Join a drone's removable landing leg to the side of its hull.

Datum: centre of the hull's upright pad, 46 × 32 mm.

- Four M3 screws, ±18.5 mm along the hull and ±11 mm in height.
- The leg is a 22 mm carbon tube with a 1 mm wall, leaning 25° outward as it goes down. The centre of its top end lies 17.2 mm out from the pad and 19.3 mm below the datum.
- That end has two opposite notches in the plane of lean, 5.1 mm narrowing to 3.7 mm and 6.5 mm deep. They must stop the leg from turning.
- A clamp collar slides on from below, with a 27.1 mm bore over the last 17 mm. It is glued, and held by an M3 screw from the hull side, 29 mm below the tube's top end.

A 3 g landing pushes up with 106 N at the skid, 136 mm out from the pad and about 270 mm below it. Outdoor use; 40,000 a year.

The landing load reaches the pad as 106 × 0.136 = 14.4 N m, through a slanting tube into an upright face. A die casting in aluminium A380 can take that shape in one piece; afterwards only the flange is milled flat and the holes are drilled.

The flange covers the pad and is 5 mm thick at the screws. A domed barrel grows out of it at 25°.

The tube enters 37 mm deep. The bore tapers from 22.9 mm at the mouth to 22.1 mm at the top, so the core releases and the tube still ends up snug. Two keys at the top fill the notches.

Below a 32 mm shoulder, a nose of 27 mm takes the collar, with a 3.1 mm hole for its screw. Across the leg the landing force is 106 × sin 25° = 45 N. At the screw hole, 252 mm from the skid, that makes 11.3 N m and about 13 MPa.

The part in FreeCAD (millimetres):

```python
"""Leg socket. Origin in the middle of the skid, z up along the tube, y away from the hull; the centre of the hull's pad lies at (0, -7.5, 305.8).
stock: left on the back of the casting's flange, which is milled flat."""

import math
import FreeCAD as App
import Part
from FreeCAD import Vector

SIDES = (1, -1)
DRAFT = math.tan(math.radians(1))
FINE_DRAFT = math.tan(math.radians(0.6))  # the flange's outer face
M3_CLEAR = 3.4
ARM_Z = 285
LEG_PAD_Y, LEG_PAD = 56, (46, 32)
LEG_BOLTS = [(u, v) for u in (-18.5, 18.5) for v in (-11, 11)]
TUBE_D, TUBE_BORE = 25, 23
LEG_X, SKID_Y, LEG_LEAN = -5, 192, 25
FOOT_D = 22
STRUT_D = 22
STRUT_TO = 281
SOCKET_MOUTH = 244
SOCKET_SHOULDER = 261
SOCKET_NOSE = 27
SOCKET_D = 32
PEG_Z = 252
STRUT_KEY = (5, 3.6, 6)  # root, tip and height of the keys that stop the leg from turning
FLANGE_T = 5


def oblong(length, width, y=0):
    return [(u * length / 2, y + v * width / 2) for u, v in ((1, 1), (-1, 1), (-1, -1), (1, -1))]


def outline(corners):
    """The face of a polygon in the XZ plane whose corners each have their own radius."""
    points = [Vector(c[0], 0, c[1]) for c in corners]
    arcs = []
    for k, p in enumerate(points):
        r = (*corners[k], 0)[2]
        if not r:
            arcs.append([p])
            continue
        a = (p - points[k - 1]).normalize()
        b = (points[(k + 1) % len(points)] - p).normalize()
        half = a.getAngle(b) / 2
        arcs.append([p - a * (r * math.tan(half)), p + (b - a).normalize() * (r * (1 / math.cos(half) - 1)), p + b * (r * math.tan(half))])
    edges = []
    for arc, following in zip(arcs, arcs[1:] + arcs[:1]):
        if len(arc) == 3:
            edges.append(Part.Arc(*arc).toShape())
        edges.append(Part.LineSegment(arc[-1], following[0]).toShape())
    return Part.Face(Part.Wire(edges))


def lofted(sections):
    """A straight loft through (height, outline) pairs."""
    wires = []
    for h, corners in sections:
        points = [Vector(x, y, h) for x, y in corners]
        wires.append(Part.makePolygon(points + points[:1]))
    return Part.makeLoft(wires, True, True)


def turned(profile):
    """A (diameter, height, corner radius) profile revolved about z."""
    return outline([(p[0] / 2, *p[1:]) for p in profile]).revolve(Vector(0, 0, 0), Vector(0, 0, 1), 360)


LEFT_LEG = App.Placement(Vector(LEG_X, SKID_Y, FOOT_D / 2), App.Rotation(Vector(1, 0, 0), LEG_LEAN))
LEG_FLANGE = LEFT_LEG.inverse() * App.Placement(
    Vector(LEG_X, LEG_PAD_Y, ARM_Z),
    App.Rotation(Vector(-1, 0, 0), Vector(0, 0, 1), Vector(0, 1, 0), "ZXY"))  # the frame's pad, seen from the leg
SOCKET_BORE = [(0, SOCKET_MOUTH), (STRUT_D + 0.9, SOCKET_MOUTH), (STRUT_D + 0.1, STRUT_TO), (STRUT_D - 2, STRUT_TO), (10, STRUT_TO + 22), (0, STRUT_TO + 22)]


def strut_keys():
    """Two opposite keys at the upper end of the strut."""
    (root, tip, high), inner = STRUT_KEY, (STRUT_D - TUBE_D + TUBE_BORE) / 2
    return [lofted([(STRUT_TO - z, oblong(w, 2, s * (inner + 1.05 + DRAFT * z))) for z, w in ((0, root), (high, tip))]) for s in SIDES]


stock = 0

half, tall = LEG_PAD[0] / 2, LEG_PAD[1]
edgewise = LEG_FLANGE * App.Placement(Vector(0, 0, 0), App.Rotation(Vector(0, 1, 0), Vector(0, 0, 1), Vector(1, 0, 0), "ZXY"))

socket = turned([(0, SOCKET_MOUTH), (SOCKET_NOSE - 1, SOCKET_MOUTH), (SOCKET_NOSE, SOCKET_MOUTH + 0.5), (SOCKET_NOSE, SOCKET_SHOULDER), (SOCKET_D, SOCKET_SHOULDER + 0.5), (SOCKET_D, SOCKET_SHOULDER + 7),
                 (SOCKET_D - 1, STRUT_TO + 4, 20), (19, STRUT_TO + 26, 4), (0, STRUT_TO + 27)])
socket = socket.rotated(Vector(0, 0, 0), Vector(0, 0, 1), -90)
beyond = Part.makeBox(100, 100, 50, Vector(-50, -50, -49))
socket = socket.cut(beyond.transformed(LEG_FLANGE.toMatrix()))

rows = [(u, FLANGE_T + FINE_DRAFT * (LEG_BOLTS[-1][0] - abs(u))) for u in (-half, 3 - half, 0, half - 3, half)]
backs = [stock and stock + DRAFT * (half - abs(u)) for u, _ in rows]
flange = lofted([(u, oblong(tall - 2 * DRAFT * abs(u) - 4 * (abs(u) == half), t + back, (t - back) / 2)) for (u, t), back in zip(rows, backs)])
socket = socket.fuse(flange.transformed(edgewise.toMatrix())).removeSplitter()

socket = socket.cut(turned(SOCKET_BORE))
socket = socket.multiFuse(strut_keys()).removeSplitter()
if not stock:
    socket = socket.cut(Part.makeCylinder(3.1 / 2, SOCKET_D, Vector(0, 0, PEG_Z), Vector(0, -1, 0)))
    for u, v in LEG_BOLTS:
        bolt = Part.makeCylinder(M3_CLEAR / 2, FLANGE_T + 2, Vector(u, v, -1))
        socket = socket.cut(bolt.transformed(LEG_FLANGE.toMatrix()))

result = socket
Part.show(result)
```
